Grippers of up to 10 kg are bolted to this part, which closes the end of a robot arm against splashing water. The arm's end face is the datum: 80 mm round, with a 58 mm bore, four M6 threads 12 mm deep on a 70 mm circle from 67.5°, and a 4 mm pin on that circle at 22.5°, standing 5 mm out. The gripper's face lies 17 mm in front and needs six M6 threads on a 50 mm circle at 0, 45, 135, 180, 225 and 315°, 6 mm deep, a 31.5 mm H7 recess, and two 6 mm pin holes 47 mm apart at 90 and 270°; a 48 mm circuit board with three M3 holes on a 38 mm circle hangs behind, moments reach 70 N m, and the number is 300 a year.

The gripper's recess must run true to the arm, so recess and rear spigot are turned on one axis, in 6061-T6; slots and holes are milled after. The spigot is 5.5 mm long and carries an O-ring in a groove.

The gripper sits on a 63 mm boss. Four M6 × 16 screws hold the flange from the front, in 12 mm slots that open outward and cut slightly into the boss. Their heads stand 1 mm over the rim but stay 5.5 mm behind the gripper's face, and 10.5 mm of thread engages. At 70 N m the most loaded screw takes about 70 N m / 70 mm = 1 kN.

A 50 mm pocket behind takes the board, and 8 mm of metal remains between it and the recess. The 4 mm pin enters a slot with 0.5 mm of room each way toward the centre, so it sets the angle and leaves the centring to the spigot. Four small notches in the rim mark the tool's axes.

The part in FreeCAD (millimetres):

```python
"""Tool flange. Z runs along the arm's axis toward the gripper: the arm's end face is z = 91, the gripper's face z = 108."""

import math
import FreeCAD as App
import Part
from FreeCAD import Vector

TOOL_FACE = 108
PLAY = 0.04
LEAD = 0.5  # lead-in chamfer
EASE = 0.3  # edge break
POINT = 140
PITCH = {3: 0.5, 6: 1}
CLEARANCE = {6: 6.6}
CAP_GROOVE = (2, 1.15)
DOWEL_ROOM = 0.5  # a dowel that only clocks a joint has this much room each way along its slot
POST_STUD = 5


class Screws:
    def __init__(self, m, length, count, circle=0, start=0):
        self.m, self.length, self.count, self.circle, self.start = m, length, count, circle, start


WRIST_D = 80
HEAD_END = 91
HEAD_BORE = 58
FLANGE_RIM, FLANGE_BOSS, FLANGE_SEAT, FLANGE_SCREWS, FLANGE_NOTCH = 101.5, 63, 96.5, Screws(6, 16, 4, 70, 67.5), 12
FLANGE_SPIGOT, FLANGE_DOWEL = 5.5, Screws(4, 10, 1, FLANGE_SCREWS.circle, 22.5)
TOOL_CIRCLE, TOOL_RECESS, TOOL_DOWELS = 50, (31.5, 6), 47
FLANGE_MARK = (3, 1.5, 79)  # notches that mark the tool's X and Y axes: diameter, depth, circle
TOOL_ANGLES = (0, 45, 135, 180, 225, 315)
FLANGE_POCKET = (50, 94)
TOOL_POSTS = Screws(3, 6, 3, 38, 22.5)


def half_section(points):
    """A face in the XZ plane through (diameter, z) points. A third number breaks that corner: a chamfer if positive, a radius if negative."""
    corners = [Vector(p[0] / 2, 0, p[1]) for p in points]
    edges, stops = [], []
    for k, here in enumerate(corners):
        size = points[k][2] if len(points[k]) > 2 else 0
        back = (corners[k - 1] - here).normalize()
        on = (corners[(k + 1) % len(corners)] - here).normalize()
        half = back.getAngle(on) / 2
        leg = size if size >= 0 else -size / math.tan(half)
        bulge = here + (back + on).normalize() * (-size * (1 / math.sin(half) - 1)) if size < 0 else None
        stops.append((here + back * leg, here + on * leg, bulge, size))
    for k, (start, end, bulge, size) in enumerate(stops):
        edges.append(Part.LineSegment(stops[k - 1][1], start).toShape())
        if bulge:
            edges.append(Part.Arc(start, bulge, end).toShape())
        elif size:
            edges.append(Part.LineSegment(start, end).toShape())
    return Part.Face(Part.Wire(edges))


def groove(d, z, width, depth):
    """Four points of a groove in the diameter d, in rising z."""
    return [(d, z - width / 2), (d - 2 * depth, z - width / 2), (d - 2 * depth, z + width / 2), (d, z + width / 2)]


def spun(section):
    solid = section.revolve(Vector(0, 0, 0), Vector(0, 0, 1), 360)
    if solid.Volume < 0:
        solid.reverse()
    return solid


BACK = App.Rotation(Vector(0, 1, 0), 180)  # faces -Z


def at_angles(circle, angles, z, facing=App.Rotation()):
    return [App.Placement(Vector(0, 0, 0), App.Rotation(Vector(0, 0, 1), a)) * App.Placement(Vector(circle / 2, 0, z), facing)
            for a in angles]


def on_circle(screws, z, facing=App.Rotation()):
    return at_angles(screws.circle, [screws.start + 360 * k / screws.count for k in range(screws.count)], z, facing)


def placed(shape, places):
    return [shape.transformed(place.toMatrix()) for place in places]


def holes(places, d, depth, drill=0, extra=0, blind=False):
    """Like holes; each place has its +Z out of the face. The drill goes extra deeper than the full diameter."""
    drill = drill or d
    floor = [(drill, -depth), (drill, -depth - extra)] if extra else []
    point = drill / 2 / math.tan(math.radians(POINT / 2)) if blind else 0
    section = half_section([(0, 0.5), (d, 0.5), (d, -depth), *floor, (0, -depth - extra - point)])
    return placed(spun(section), places)


def tapped(places, m, depth):
    return holes(places, m, depth, m - PITCH[m], 2.5 * PITCH[m], blind=True)


def cleared(places, m, depth):
    return holes(places, CLEARANCE[m], depth)


def reamed(places, d, depth):
    return holes(places, d, depth, d - 0.2, 0.8, blind=True)


def slot(centres, width, height):
    """A slot along X, centred on the origin, rising from z = 0."""
    a, r = centres / 2, width / 2
    outline = Part.Wire([
        Part.LineSegment(Vector(-a, -r, 0), Vector(a, -r, 0)).toShape(),
        Part.Arc(Vector(a, -r, 0), Vector(a + r, 0, 0), Vector(a, r, 0)).toShape(),
        Part.LineSegment(Vector(a, r, 0), Vector(-a, r, 0)).toShape(),
        Part.Arc(Vector(-a, r, 0), Vector(-a - r, 0, 0), Vector(-a, -r, 0)).toShape(),
    ])
    return Part.Face(outline).extrude(Vector(0, 0, height))


FLANGE_RING_Z = HEAD_END - FLANGE_SPIGOT / 2
FLANGE_SLOT_DEPTH = FLANGE_DOWEL.length / 2 + 0.5


def tool_flange_section():
    (recess, depth), (pocket, floor), spigot = TOOL_RECESS, FLANGE_POCKET, HEAD_BORE - PLAY
    return half_section([
        (0, floor), (pocket, floor, -1), (pocket, HEAD_END - FLANGE_SPIGOT, EASE), (spigot, HEAD_END - FLANGE_SPIGOT, LEAD),
        *groove(spigot, FLANGE_RING_Z, *CAP_GROOVE), (spigot, HEAD_END),
        (WRIST_D, HEAD_END, EASE), (WRIST_D, FLANGE_RIM, LEAD), (FLANGE_BOSS, FLANGE_RIM), (FLANGE_BOSS, TOOL_FACE, 1),
        (recess, TOOL_FACE, LEAD), (recess, TOOL_FACE - depth), (0, TOOL_FACE - depth)])


def tool_flange_holes():
    return [*tapped(at_angles(TOOL_CIRCLE, TOOL_ANGLES, TOOL_FACE), 6, 6),
            *reamed(at_angles(TOOL_DOWELS, (90, 270), TOOL_FACE), 6, 5),
            *cleared(on_circle(FLANGE_SCREWS, FLANGE_SEAT), FLANGE_SCREWS.m, FLANGE_SEAT - HEAD_END),
            *tapped(on_circle(TOOL_POSTS, FLANGE_POCKET[1], BACK), 3, POST_STUD + 0.8),
            *holes(on_circle(FLANGE_DOWEL, HEAD_END, BACK), FLANGE_DOWEL.m - 0.2, FLANGE_SLOT_DEPTH, blind=True)]


flange = spun(tool_flange_section())

notch = slot(FLANGE_NOTCH, FLANGE_NOTCH, TOOL_FACE - FLANGE_SEAT)
notch_angles = [FLANGE_SCREWS.start + 360 * k / FLANGE_SCREWS.count for k in range(FLANGE_SCREWS.count)]
flange = flange.cut(placed(notch, at_angles(FLANGE_SCREWS.circle + FLANGE_NOTCH, notch_angles, FLANGE_SEAT)))

mark = Part.makeCylinder(FLANGE_MARK[0] / 2, 2)
flange = flange.cut(placed(mark, at_angles(FLANGE_MARK[2], (0, 90, 180, 270), FLANGE_RIM - FLANGE_MARK[1])))

flange = flange.cut(tool_flange_holes())

# Drilled as for reaming, then milled out along the radius, toward the fit that centres the joint
dowel_slot = slot(2 * DOWEL_ROOM, FLANGE_DOWEL.m + PLAY, FLANGE_SLOT_DEPTH)
flange = flange.cut(placed(dowel_slot, on_circle(FLANGE_DOWEL, HEAD_END)))

result = flange.removeSplitter()
Part.show(result)
```
